- Closes a 120 mm square motor at the rear and holds rear bearing, brake and wiring. The wiring must be able to face up, left or right on the same housing. Hosed down; 5,000 a year.
- Datum: joint face and rotor axis.
- Housing: pilot 109.84 × 24, M5 threads on an 89 square, 3 mm dowel at 50.5 across and 33 down.
- Winding: radius 31.3 to 49, back to 32.8. Inside it the rotor ends at 24 with radius 30; a ring of radius 17 runs on to 27.5.
- Bearing 47 × 14 from 29.5, circlip in front; thrust 670 N, radial load 750 N.
- Brake 85 × 20 from 46.5, three M4 on 75.
- Rear cover at 69, M4 at 66 × 100.
- Wiring lid: rim 94 × 57, 83 from the axis, centred at 35.5, M4 at 78.5 × 40.
- Inside the wiring space: terminal strip on two M2.5, 48 apart, an M4 earth screw, five leads from the winding and seven from brake and encoder.

If the wiring box is part of this casting, turning the casting turns the box. The joint is square, so screws and seal fit in each position; three dowel holes fix the choice.

It needs openings to the front, the rear and the top. A356 in a gravity die with three slides forms them all without a sand core. A 4.5 mm bulkhead parts winding from brake. In its middle a boss holds the bearing, with a lip behind it and a circlip groove in front, so thrust is taken both ways. Only 2.65 mm of bore stands before that groove, which I accept for 670 N.

The pilot is bored to 110 mm, and round it a groove takes a 1.5 mm O-ring. The tie screws sit in wells beside the brake, under the rear cover, so no head shows outside. Two windows, 36 by 8 mm, lead wires into the box from either side of the bulkhead. Each flank has a plugged M8 port.

The model, in build123d:

```python
"""End shield.

The origin lies on the rotor axis in the joint face; z points rearward and y up, to the wiring box.
Names that end in _AT count from the gearmotor's front flange face, 101 ahead of the joint, all but SHIELD_GROOVE_AT; that one, and places with other names such as BRAKE_FACE, count from the joint.
"""

import math
from functools import cache
from build123d import *

CAST_STOCK = 1.5
MOTOR_HALF, MOTOR_ARC, MOTOR_CORNER = 60, 280, 6
JOINT_AT = 101
PILOT_D, PILOT_END_AT = 110, 125  # centres the end shield
DOWEL_D, DOWEL_L, DOWEL_SPOT = 3, 10, (50.5, -33)  # clocks it
BOX_TURNS = (0, 90, -90)  # the end shield goes on with its terminal box on top or to either side
TIE_PITCH = 89
TIE_THREAD = 5
TIE_GRIP = 14
TIE_SINK_D = 10
PLUG_L = 8
SHIELD_L, SHIELD_DRAFT, SHIELD_BAND, SHIELD_BAND_DRAFT = 69, 0.6, 64.5, 9
BOX_FRONT, BOX_REAR, BOX_TOP, BOX_HALF, BOX_CORNER = 7, 64, 83, 47, 3.5
BOX_FACE_HALF, BOX_FACET = 44, 18  # the front face breaks toward each flank at this angle
BOX_FLOOR, BOX_WALL = 58.5, 4.5
BULKHEAD_T = 4.5
SHIELD_RIM = 4.2
SHIELD_GROOVE_W = 2
SHIELD_GROOVE_H = 1.15
SHIELD_GROOVE_IN = 2.5
FLANK_THREAD, FLANK_BOSS_D, FLANK_SEAT, FLANK_RISE, FLANK_BACK = 8, 13, 60.5, 37, 54.5
STRIP_BACK, STRIP_SEAT, STRIP_POLES, STRIP_PITCH, STRIP_THREAD = 40, 71, 8, 8, 2.5
EARTH_X, EARTH_BACK, EARTH_SEAT = 25, 20.5, 63.5
LEAD_WAY, LEAD_WAYS_BACK = (36, 8), (33, 52.5)  # windows to the winding and to the brake
CASING_THREAD = 4
REAR_SCREW_PITCH = (66, 100)
LID_SCREW_PITCH = (78.5, 40)
LID_POST_R = 6.2  # corner posts of box and lid, which squeeze the gasket 3 wide round each screw hole
REAR_BEARING = (20, 47, 14)
SHIELD_CLIP = (1.75, 49.5, 1.85, 4.4, 6.4)  # 2.65 of bore stands before its groove, not the standard's 3.8; the thrust is 700 N at most
REAR_BEARING_AT = 130.5
SHIELD_BOSS_D = 56
SHIELD_BOSS_AT = 126
BRAKE_AT = 147.5
BRAKE_D = 85
BRAKE_PCD = 75
BRAKE_THREAD = 4
ROTOR_CLIP_AT = REAR_BEARING_AT + REAR_BEARING[2]
BRAKE_FACE = BRAKE_AT - JOINT_AT
BOX_MIDDLE = (BOX_FRONT + BOX_REAR) / 2
CLEARANCE = {2.5: 2.9, 3: 3.4, 4: 4.5, 5: 5.5, 8: 9}
PITCH = {2.5: 0.45, 3: 0.5, 4: 0.7, 5: 0.8, 6: 1, 8: 1.25}
UP, DOWN = (Align.CENTER, Align.CENTER, Align.MIN), (Align.CENTER, Align.CENTER, Align.MAX)


def polar(radius, angle):
    return radius * math.cos(math.radians(angle)), radius * math.sin(math.radians(angle))


def corners(width, height, y=0):
    return [(sx * width / 2, y + sy * height / 2) for sx, sy in ((1, 1), (-1, 1), (-1, -1), (1, -1))]


def tan(angle):
    return math.tan(math.radians(angle))


DOWEL_HOLES = [tuple(Vector(DOWEL_SPOT).rotate(Axis.Z, turn))[:2] for turn in BOX_TURNS]
BRAKE_HOLES = [polar(BRAKE_PCD / 2, 30 + 120 * k) for k in range(3)]
STRIP_HOLES = [side * (STRIP_POLES / 2 - 1) * STRIP_PITCH for side in (1, -1)]


def level(z):
    return Plane.XY.offset(z)


def plan(height):
    """A level plane at a height above the rotor axis: its y runs rearward and its normal points down."""
    return Plane.XZ.offset(-height)


def drafted(sketch, plane, depth, angle, edge=0):
    """The sketch drawn out from a plane, narrowing as it goes, with its far edge rounded; a negative depth goes against the normal."""
    with BuildPart() as body:
        extrude(sketch, amount=depth, dir=(0, 0, 1))
        draft(body.faces().filter_by(lambda f: abs(f.normal_at().Z) < 0.5), Plane.XY, math.copysign(angle, depth))
        if edge:
            fillet(body.faces().sort_by(Axis.Z)[-1 if depth > 0 else 0].edges(), edge)
    return plane * body.part


def disc(d):
    with BuildSketch() as outline:
        Circle(d / 2)
    return outline.sketch


def rounded(width, height, radius):
    with BuildSketch() as outline:
        RectangleRounded(width, height, radius)
    return outline.sketch


def half_section(points):
    """The (radius, z) outline of a round piece, ready to revolve about z."""
    with BuildSketch(Plane.XZ) as section:
        with BuildLine():
            Polyline(*points, close=True)
        make_face()
    return section.sketch


def bore(points, y=0):
    """The room that a stepped bore takes, from its (radius, z) outline."""
    with BuildPart() as room:
        revolve(half_section([(0, points[0][1]), *points, (0, points[-1][1])]), Axis.Z)
    return Pos(0, y) * room.part


def tap_drill_depth(d, length):
    return length + 3 * PITCH[d]


def tapped(d, length):
    """A blind tapped hole that runs down from z = 0: the thread at its major diameter, then the drilled lead."""
    core, depth = (d - PITCH[d]) / 2, tap_drill_depth(d, length)
    with BuildPart() as hole:
        revolve(half_section([(0, 0), (d / 2, 0), (d / 2, -length), (core, -length), (core, -depth), (0, -depth - core * tan(20))]), Axis.Z)
    return hole.part


def reamed(d, length):
    """A blind reamed hole that runs down from z = 0, with the drilled lead below it."""
    core = d / 2 - 0.1
    with BuildPart() as hole:
        revolve(half_section([(0, 0), (d / 2, 0), (d / 2, -length), (core, -length), (core, -length - 1), (0, -length - 1 - core * tan(20))]), Axis.Z)
    return hole.part


def groove(outer, inner, depth):
    """The band between two outlines, standing on z = 0."""
    with BuildPart() as band:
        extrude(outer, amount=depth)
        extrude(inner, amount=depth, mode=Mode.SUBTRACT)
    return band.part


def motor_outline(inset=0.0, corner=None):
    """The motor's section at the joint, or an outline parallel to it."""
    with BuildSketch() as outline:
        Rectangle(4 * MOTOR_HALF, 4 * MOTOR_HALF)
        for k in range(4):
            with Locations(polar(MOTOR_HALF - MOTOR_ARC, 90 * k)):
                Circle(MOTOR_ARC - inset, mode=Mode.INTERSECT)
        fillet(outline.vertices().filter_by(lambda v: min(abs(v.X), abs(v.Y)) > 1), corner or MOTOR_CORNER - inset)
    return outline.sketch


LEAD_IN = 0.6
SHIELD_END_INSET = SHIELD_BAND * tan(SHIELD_DRAFT) + (SHIELD_L - SHIELD_BAND) * tan(SHIELD_BAND_DRAFT)
BULKHEAD = BRAKE_FACE - CAST_STOCK - BULKHEAD_T
PILOT_DEPTH = PILOT_END_AT - JOINT_AT + 1
BOSS_FRONT, BEARING_FLOOR, BEARING_LIP_D = SHIELD_BOSS_AT - JOINT_AT, ROTOR_CLIP_AT - JOINT_AT, 41
SHIELD_GROOVE_AT = REAR_BEARING_AT - SHIELD_CLIP[2] - JOINT_AT
BRAKE_THREAD_L, STRIP_THREAD_L, EARTH_THREAD_L = 10, 7, 9
LID_HOLES = corners(*LID_SCREW_PITCH)
MOUTH_X, MOUTH_Y = BOX_HALF - BOX_WALL, (BOX_REAR - BOX_FRONT) / 2 - BOX_WALL
CASING_THREAD_L, DOWEL_PLAY = 12, 0.1


def flank_plane(side):
    return Plane((side * FLANK_SEAT, FLANK_RISE, FLANK_BACK), x_dir=(0, 1, 0), z_dir=(side, 0, 0))


@cache
def shield_skin():
    """The outside of the end shield; the flanks of the motor run on up the sides of the box."""
    with BuildSketch() as flanks:
        Rectangle(4 * MOTOR_HALF, BOX_TOP + 10, align=(Align.CENTER, Align.MIN))
        for side in (1, -1):
            with Locations((side * (MOTOR_HALF - MOTOR_ARC), 0)):
                Circle(MOTOR_ARC, mode=Mode.INTERSECT)
    with BuildPart() as box:
        with BuildSketch(plan(BOX_TOP + CAST_STOCK)):
            half = [(BOX_FACE_HALF, BOX_FRONT), (BOX_FACE_HALF + 20, BOX_FRONT + 20 * tan(BOX_FACET)), (BOX_FACE_HALF + 20, BOX_REAR)]
            Polygon(*half, *[(-x, y) for x, y in half[::-1]], align=None)
        extrude(amount=BOX_TOP - 45)
        draft(box.faces().filter_by(lambda f: f.normal_at().Z < -0.5), plan(BOX_TOP), -1)
        add(drafted(flanks.sketch, Plane.XY, SHIELD_L, SHIELD_DRAFT), mode=Mode.INTERSECT)
        upright = box.edges().filter_by(lambda e: e.bounding_box().size.Y > 25 and e.center().Y > BOX_FLOOR)
        fillet(upright.filter_by(lambda e: e.center().Z < BOX_MIDDLE), 2)
        fillet(box.edges().filter_by(lambda e: e.bounding_box().size.Y > 25 and e.center().Y > BOX_FLOOR and e.center().Z > BOX_MIDDLE), BOX_CORNER)
    with BuildPart() as skin:
        add(drafted(motor_outline(), Plane.XY, SHIELD_BAND, SHIELD_DRAFT))
        add(box.part)
        extrude(motor_outline(), amount=-CAST_STOCK)
        add(drafted(motor_outline(SHIELD_BAND * tan(SHIELD_DRAFT)), level(SHIELD_BAND), SHIELD_L + CAST_STOCK - SHIELD_BAND, SHIELD_BAND_DRAFT))
        for side in (1, -1):
            add(drafted(disc(FLANK_BOSS_D + 1), flank_plane(side).offset(-5), 5 + CAST_STOCK, 6))
        fillet([skin.edges().filter_by(GeomType.BSPLINE).sort_by_distance(flank_plane(side).origin)[0] for side in (1, -1)], 1.5)
    return skin.part


def winding_room():
    """The front of the shield as cast: pilot bore, room for the end turns, and the bearing's bore in its boss."""
    pilot, boss, seat, lip = PILOT_D / 2 - CAST_STOCK, SHIELD_BOSS_D / 2, REAR_BEARING[1] / 2 - CAST_STOCK, BEARING_LIP_D / 2
    with BuildPart() as room:
        add(bore([(pilot, -CAST_STOCK), (pilot - 0.4, PILOT_DEPTH - CAST_STOCK), (pilot - 1, PILOT_DEPTH - CAST_STOCK), (pilot - 1.5, BULKHEAD - 1.5), (pilot - 3, BULKHEAD)]))
        add(bore([(boss - 0.3, BOSS_FRONT), (boss + 0.4, BULKHEAD - 1.5), (boss + 1.9, BULKHEAD)]), mode=Mode.SUBTRACT)
        add(bore([(seat, BOSS_FRONT), (seat - 0.4, BEARING_FLOOR - CAST_STOCK), (lip + 0.1, BEARING_FLOOR - CAST_STOCK), (lip - 0.1, BRAKE_FACE + CAST_STOCK)]))
        for x, y in BRAKE_HOLES:
            add(drafted(disc(10), Plane((x, y, BULKHEAD)), -4, 5), mode=Mode.SUBTRACT)
    return room.part


def brake_room():
    """The rear of the shield as cast: room for the brake, and a well for each tie screw."""
    end, floor = SHIELD_L + CAST_STOCK, BRAKE_FACE - CAST_STOCK
    with BuildSketch() as mouth:
        add(motor_outline(SHIELD_END_INSET + SHIELD_RIM, 5.5))
        with Locations(*corners(*REAR_SCREW_PITCH)):
            Circle(4.2, mode=Mode.SUBTRACT)
        fillet(mouth.vertices().filter_by(lambda v: abs(abs(v.X) - REAR_SCREW_PITCH[0] / 2) < 5), 2)
    with BuildPart() as room:
        add(drafted(mouth.sketch, level(end), floor - end, 1.5))
        add(drafted(disc(BRAKE_D + 3), level(floor), 2 * CAST_STOCK, 15), mode=Mode.SUBTRACT)
        for x, y in corners(TIE_PITCH, TIE_PITCH):
            add(drafted(disc(TIE_SINK_D + 0.9), Plane((x, y, floor)), TIE_GRIP + 1 - floor, 1.5))
    return room.part


def lead_way(outset=0.0):
    return rounded(LEAD_WAY[0] + 2 * outset, LEAD_WAY[1] + 2 * outset, 3 + outset)


def box_mouth():
    """The opening of the terminal box and of its lid: four screw posts fill the corners."""
    with BuildSketch() as mouth:
        Rectangle(2 * MOUTH_X, 2 * MOUTH_Y)
        with Locations(*[(x + math.copysign(LID_POST_R, x), y + math.copysign(LID_POST_R, y)) for x, y in LID_HOLES]):
            RectangleRounded(4 * LID_POST_R, 4 * LID_POST_R, LID_POST_R, mode=Mode.SUBTRACT)
        fillet(mouth.vertices().filter_by(lambda v: abs(v.X) > MOUTH_X - 0.1 or abs(v.Y) > MOUTH_Y - 0.1), 2)
    return mouth.sketch


def box_room():
    """The inside of the terminal box, with its posts and the two lead ways into the motor."""
    top = BOX_TOP + CAST_STOCK
    with BuildPart() as room:
        add(drafted(Pos(0, BOX_MIDDLE) * box_mouth(), plan(top), top - BOX_FLOOR, 1.5, 1.2))
        for x, back, seat in [*[(x, STRIP_BACK, STRIP_SEAT) for x in STRIP_HOLES], (EARTH_X, EARTH_BACK, EARTH_SEAT)]:
            add(drafted(Pos(x, back) * disc(9), plan(BOX_FLOOR - 1), BOX_FLOOR - 1 - seat, 3), mode=Mode.SUBTRACT)
        for back in LEAD_WAYS_BACK:
            add(drafted(Pos(0, back) * lead_way(), plan(BOX_FLOOR), 13, 2))
    return room.part


@cache
def shield_casting():
    with BuildPart() as casting:
        add(shield_skin())
        for room in (winding_room(), brake_room(), box_room()):
            add(room, mode=Mode.SUBTRACT)
    return casting.part


pilot, seat, (_, clip_d, clip_w, *_) = PILOT_D / 2, REAR_BEARING[1] / 2, SHIELD_CLIP
with BuildPart() as shield:
    add(shield_casting())
    # joint face, pilot bore and seal groove
    Box(3 * MOTOR_HALF, 3 * MOTOR_HALF, 2, align=DOWN, mode=Mode.SUBTRACT)
    add(bore([(pilot + LEAD_IN, 0), (pilot, LEAD_IN), (pilot, PILOT_DEPTH)]), mode=Mode.SUBTRACT)
    add(groove(*[motor_outline(SHIELD_GROOVE_IN + side * SHIELD_GROOVE_W / 2) for side in (-1, 1)], SHIELD_GROOVE_H), mode=Mode.SUBTRACT)
    with Locations(*corners(TIE_PITCH, TIE_PITCH)):
        Cylinder(CLEARANCE[TIE_THREAD] / 2, TIE_GRIP + 1, align=UP, mode=Mode.SUBTRACT)
        add(bore([(TIE_SINK_D / 2, z) for z in (TIE_GRIP, BRAKE_FACE - CAST_STOCK)]), mode=Mode.SUBTRACT)
    with Locations(*[Location((x, y, 0), (180, 0, 0)) for x, y in DOWEL_HOLES]):
        add(reamed(DOWEL_D + DOWEL_PLAY, DOWEL_L / 2), mode=Mode.SUBTRACT)
    # bearing seat, circlip groove and brake face
    add(bore([(seat + LEAD_IN, BOSS_FRONT), (seat, BOSS_FRONT + LEAD_IN), (seat, BEARING_FLOOR)]), mode=Mode.SUBTRACT)
    add(bore([(clip_d / 2, SHIELD_GROOVE_AT + z) for z in (0, clip_w)]), mode=Mode.SUBTRACT)
    add(bore([(BRAKE_D / 2 + 2, BRAKE_FACE + z) for z in (0, 2)]), mode=Mode.SUBTRACT)
    with Locations(*[(x, y, BRAKE_FACE) for x, y in BRAKE_HOLES]):
        Cylinder(BRAKE_THREAD / 2, BRAKE_THREAD_L, align=DOWN, mode=Mode.SUBTRACT)
    # rear face
    with Locations(level(SHIELD_L)):
        Box(3 * MOTOR_HALF, 3 * MOTOR_HALF, 2, align=UP, mode=Mode.SUBTRACT)
        with Locations(*corners(*REAR_SCREW_PITCH)):
            add(tapped(CASING_THREAD, CASING_THREAD_L), mode=Mode.SUBTRACT)
    # rim of the box, lid screws, terminal strip and earth
    with Locations(Location((0, BOX_TOP, BOX_MIDDLE), (-90, 0, 0))):
        Box(3 * MOTOR_HALF, 3 * MOTOR_HALF, 2, align=UP, mode=Mode.SUBTRACT)
        with Locations(*LID_HOLES):
            add(tapped(CASING_THREAD, CASING_THREAD_L), mode=Mode.SUBTRACT)
    with Locations(*[Location((x, STRIP_SEAT, STRIP_BACK), (-90, 0, 0)) for x in STRIP_HOLES]):
        add(tapped(STRIP_THREAD, STRIP_THREAD_L), mode=Mode.SUBTRACT)
    with Locations(Location((EARTH_X, EARTH_SEAT, EARTH_BACK), (-90, 0, 0))):
        add(tapped(CASING_THREAD, EARTH_THREAD_L), mode=Mode.SUBTRACT)
    with Locations(flank_plane(1), flank_plane(-1)):
        Cylinder(FLANK_BOSS_D / 2 + 1, 2, align=UP, mode=Mode.SUBTRACT)
        Cylinder(FLANK_THREAD / 2, PLUG_L + 3, align=DOWN, mode=Mode.SUBTRACT)

result = shield.part
```
